The two legs of a motorcycle centre stand need a tie between them, 20,000 a year. Take the middle of the stand's pivot axis as datum.

The legs are 22 mm steel tubes that splay outward by 20 degrees. At the tie's height, 79 mm below the datum, their centre lines are 46.7 mm to each side and about 23 mm forward. Each leg is also in the middle of a 16 degree bend there, of 55 mm centre-line radius. The leg walls are not pierced at the joints, so they will close off whatever meets them.

With the motorcycle dropped on the stand, the legs try to spread and pull the tie with about 1.1 kN. It sits under the engine in spray and salt, and has to be bright like the rest.

Strength hardly matters here: 1,100 N over the 142 mm² of a 22 × 2.3 tube is 8 MPa. The welded joints bend it too: each foot carries 1,000 N, 61 mm outside the joint, and if the tie took all of that 61 N·m, its section modulus of 636 mm³ would leave 96 MPa. Together that is 104 MPa, under a third of the steel's 355 MPa yield. I choose that S355 tube because it gives the legs a joint as wide as themselves.

Each end is hole-sawn to a saddle. The cutter is 22.5 mm, half a millimetre over the leg, and its axis follows the middle of the leg's bend, so the saddle clears the curve. The tube is first cut square at 41.5 mm from the centre, which leaves the saddle's horns blunt; sharp ones would burn away in welding.

The legs seal both ends. Two 4 mm holes, 50 mm apart on the side toward the feet, let welding gas out, and plating liquor in and out again.

CAD program (FreeCAD, mm):

```python
"""Cross brace.

Origin in the middle of the brace, 79 below the pivot's axis and 23.2 forward of it; x along the brace,
the feet toward -y, forward toward -z. Only leg_axis counts from the middle of the pivot.
"""

import FreeCAD as App
import Part
from FreeCAD import Vector
from math import radians, tan

VENT_D = 4  # vents and drains, for welding gas and plating liquor
TUBE_D = 22
TUBE_WALL = 2.3
LEG_X, SPLAY = 18, 20
KNEE_Y = 75
KNEE_DROP = 23.5
SOLE_Y = 246
HORN = 5  # a tube is cut square this far from its saddle's axis, so the horns end blunt
BRACE_Y, BRACE_VENT_X = 79, 25
BRACE_PLAY = 0.2
BRACE_SADDLE_D = 22.5


def leg_axis(side, y):
    """The point of a leg's centre line that lies y from the pivot."""
    return Vector(side * (LEG_X + y * tan(radians(SPLAY))), -y, -KNEE_DROP * min(y / KNEE_Y, 1))


def thigh(side):
    """The direction of a leg above its knee."""
    return (leg_axis(side, KNEE_Y) - leg_axis(side, 0)).normalize()


def shin(side):
    """The direction of a leg below its knee."""
    return (leg_axis(side, SOLE_Y) - leg_axis(side, KNEE_Y)).normalize()


BRACE_HALF = leg_axis(1, BRACE_Y).x - BRACE_PLAY


def brace_saddle(side):
    """z runs along the leg in the middle of its knee, x square to both leg and brace."""
    along = thigh(side) + shin(side)
    square = along.cross(Vector(1, 0, 0))
    return App.Placement(
        Vector(side * BRACE_HALF, 0, 0),
        App.Rotation(square, Vector(), along, "ZXY"),
    )


length = 2 * (BRACE_HALF - HORN)
start = Vector(-length / 2, 0, 0)
brace = Part.makeCylinder(TUBE_D / 2, length, start, Vector(1, 0, 0)).cut(
    Part.makeCylinder(TUBE_D / 2 - TUBE_WALL, length, start, Vector(1, 0, 0))
)
for side in (-1, 1):
    saddle = Part.makeCylinder(BRACE_SADDLE_D / 2, 4 * TUBE_D, Vector(0, 0, -2 * TUBE_D))
    saddle.Placement = brace_saddle(side)
    brace = brace.cut(saddle)
for x in (-BRACE_VENT_X, BRACE_VENT_X):
    brace = brace.cut(
        Part.makeCylinder(VENT_D / 2, 2 * TUBE_WALL, Vector(x, -TUBE_D / 2, 0), Vector(0, 1, 0))
    )

result = brace
Part.show(result)
```
